- Pushes water up and out of a pool robot: 227 L/min against about 4.3 kPa.
- Datum: top of the shaft seals' boss, on the axis; z up, in mm.
- Shaft: 5 across, with a flat 2 from the axis from z 1.5 to its end at z 12, tapped M3 in the end. The motor gives 0.1 N m at 2,800 rpm, 0.15 at its current limit, and turns one way only: counter-clockwise, seen from above.
- Shroud: bore 65, z −1 to 17.1. Fixed vanes below reach up to z 2.5.
- The shaft and shroud may be out of line by a few tenths.
- Filtered, chlorinated water at 5 to 35 °C, with some silt.
- 40,000 a year.

227 L/min through the ring between hub and tips is about 1.3 m/s. A blade pitch of 36 mm at 2,800 rpm would advance 1.7 m/s, which leaves a fair share for slip. Whether 0.1 N m is enough is to be tested.

Three blades each sweep 96°, 288° in all. They don't overlap when seen along the axis, so two mould halves, parting along the blades, form them without slides. That suits 40,000 a year.

The tips are 62.5 mm across. The 1.25 mm gap takes up misalignment and silt. Measured along the axis, the blades are 2.2 mm thick in the middle and thin to 0.6 mm at both edges to cut drag. Square to their faces they are thinner toward the hub, where the 2.2 mm comes to 1.6 mm.

Glass-filled polypropylene is stiff enough and takes up almost no water. A D-shaped bore carries the torque, and an M3 screw clamps a 2.5 mm web over the shaft's end.

CAD program (CadQuery, mm):

```python
"""Impeller. Its z is 126 more than the brief's: the top of the seals' boss lies at PUMP_BOSS_Z."""

import math
import cadquery as cq

WALL = 2.5
DRAFT = 1.0
DEEP_DRAFT = 0.6
OUTLET_D = 65
PUMP_SHAFT = 5
PUMP_FLAT = 2
PUMP_END = 138
PUMP_BOSS_Z = 126
BLADES = 3
BLADE_SWEEP = 96
BLADE_PITCH = 36
BLADE_T = 2.2
BLADE_Z = 131.5
TIP_GAP = 1.25
BLADE_EDGE = 0.6  # the blades are lens-shaped, and thin to this land at the leading and the trailing edge


def tan(degrees):
    return math.tan(math.radians(degrees))


def polar(radius, degrees):
    return radius * math.cos(math.radians(degrees)), radius * math.sin(math.radians(degrees))


def pin(d, z0, z1, draft=0.0):
    """A round of diameter d at z0 drawn to z1, narrowing by the draft on the way."""
    plane = cq.Plane(origin=(0, 0, z0), xDir=(0.6, 0.8, 0), normal=(0, 0, z1 - z0))
    height = abs(z1 - z0)
    if not draft:
        solid = cq.Solid.makeCylinder(d / 2, height)
    else:
        solid = cq.Solid.makeCone(d / 2, d / 2 - height * tan(draft), height)
    return solid.moved(cq.Location(plane))


def flatted(d, flat, z0, z1, draft=0.0):
    """A round with one flat, that far from the axis toward +x, narrowing by the draft on the way."""
    start, end = z0 - math.copysign(1, z1 - z0), z1 + math.copysign(1, z1 - z0)
    beyond = (
        cq.Workplane("XZ")
        .polyline([(flat, start), (d, start), (d, end), (flat - abs(end - start) * tan(draft), end)])
        .close()
        .extrude(d, both=True)
    )
    return pin(d, z0, z1, draft).cut(beyond.val())


def blade(k, under, over, r0, r1, edge=1.0):
    """Part of an impeller blade's screw surface, from so much under its middle to so much over; it thins to that share at both edges."""
    sections = []
    for step in range(7):
        angle = BLADE_SWEEP * step / 6
        z = BLADE_Z + BLADE_PITCH * angle / 360
        share = 1 - (1 - edge) * (step / 3 - 1) ** 2
        corners = [(r0, -under), (r1, -under), (r1, over), (r0, over)]
        points = [cq.Vector(*polar(r, 360 * k / BLADES - angle), z + share * dz) for r, dz in corners]
        sections.append(cq.Wire.makePolygon(points, close=True))
    return cq.Solid.makeLoft(sections)


IMPELLER_Z, IMPELLER_SEAT, IMPELLER_HUB = PUMP_BOSS_Z + 1.5, PUMP_END + WALL, 12.4
IMPELLER_TOP = BLADE_Z + BLADE_PITCH * BLADE_SWEEP / 360 + 2

top = IMPELLER_TOP

# Under each blade the hub is drafted the other way
under_blades = cq.Workplane().add(
    [
        blade(k, 14, 0, 4, 9).intersect(pin(IMPELLER_HUB + 0.4, IMPELLER_Z, top, -DEEP_DRAFT))
        for k in range(BLADES)
    ]
)
blades = cq.Workplane().add(
    [
        blade(k, BLADE_T / 2, BLADE_T / 2, IMPELLER_HUB / 2 - 1, OUTLET_D / 2 - TIP_GAP, BLADE_EDGE / BLADE_T)
        for k in range(BLADES)
    ]
)
bore = cq.Workplane().add(
    [
        flatted(PUMP_SHAFT + 0.02, PUMP_FLAT + 0.01, PUMP_END, IMPELLER_Z, -DEEP_DRAFT),
        pin(3.2, IMPELLER_Z, top),
        pin(7, IMPELLER_SEAT, top, -DRAFT),
        pin(PUMP_SHAFT + 1, IMPELLER_Z, IMPELLER_Z + 0.45, 45),
    ]
)

impeller = (
    cq.Workplane(obj=pin(IMPELLER_HUB, IMPELLER_Z, top, DEEP_DRAFT))
    .union(under_blades)
    .union(blades)
    .cut(bore)
)

result = impeller
```
